A robot's zoom camera sits in a box that is open at the front. The part wanted here closes the box, holds a glass window before the lens, and keeps rain and low sun off the glass.

- Box: 66 mm wide and 68 mm high, corners rounded to 5 mm; a gasket lies on its rim, and depths count from the gasket's face. Pilot holes for 2.9 mm tapping screws sit at ±28.5 and ±29.5 mm from the lens axis.
- Window: 50 mm across, 2 mm thick.
- Lens: 38 mm across, 3 mm behind that face. From its centre the view must be free to 40° off axis.
- Tilt: the box turns about a level axis 56 mm behind that face, on the lens's height, to 60° down. A flat surface lies 80 mm below that axis.
- Use: outdoors. Quantity: 40 a year.

Plate, window seat and shade can be one piece if it is printed, and at forty a year a mould would not pay. I use PA12 from powder, painted.

The plate matches the box's outline and is 3 mm thick, with 3.4 mm holes for the screws. A 40 mm opening clears the lens. The window drops in from the front and is glued onto the 5 mm ledge round that opening, so rain pushes it onto its seat.

Round it stands a tube of 56 mm outside and 51 mm inside, which ends 18 mm from the gasket. It shades the glass by 13 mm. From the lens's centre the view is open to atan(25.5 / 21) = 50.5°.

The tilt limits this length. If the tube is 2 mm longer, its lower edge is 81 mm from the axis, and at 60° down it reaches 79.8 mm below it. That leaves only 0.2 mm over the surface, less than the ±0.3 mm that is usual for a powder print, and paint takes some of it too, so the longer tube can strike the surface. With the tube ending 18 mm from the gasket, the edge reaches 74 × sin 60° + 28 × cos 60° = 78.1 mm below the axis, which leaves 1.9 mm. The clearance has to be checked on the first print.

The model, in CadQuery:

```python
"""Zoom hood."""

import cadquery as cq

WALL = 3
ZOOM_CASE = (66, 112, 68)
ZOOM_SCREWS = [(x, z) for x in (-28.5, 28.5) for z in (-29.5, 29.5)]
CLEARANCE = {3: 3.4, 4: 4.5, 5: 5.5, 6: 6.6, 8: 9}

hood = (
    cq.Workplane("XY")
    .rect(ZOOM_CASE[0], ZOOM_CASE[2])
    .extrude(WALL)
    .edges("|Z")
    .fillet(5)
)
hood = hood.union(cq.Workplane("XY").circle(56 / 2).extrude(18))
hood = hood.cut(cq.Workplane("XY", origin=(0, 0, WALL)).circle(51 / 2).extrude(20))
hood = hood.cut(cq.Workplane("XY").circle(40 / 2).extrude(WALL))
hood = hood.cut(
    cq.Workplane("XY").pushPoints(ZOOM_SCREWS).circle(CLEARANCE[3] / 2).extrude(WALL)
)

result = hood
```
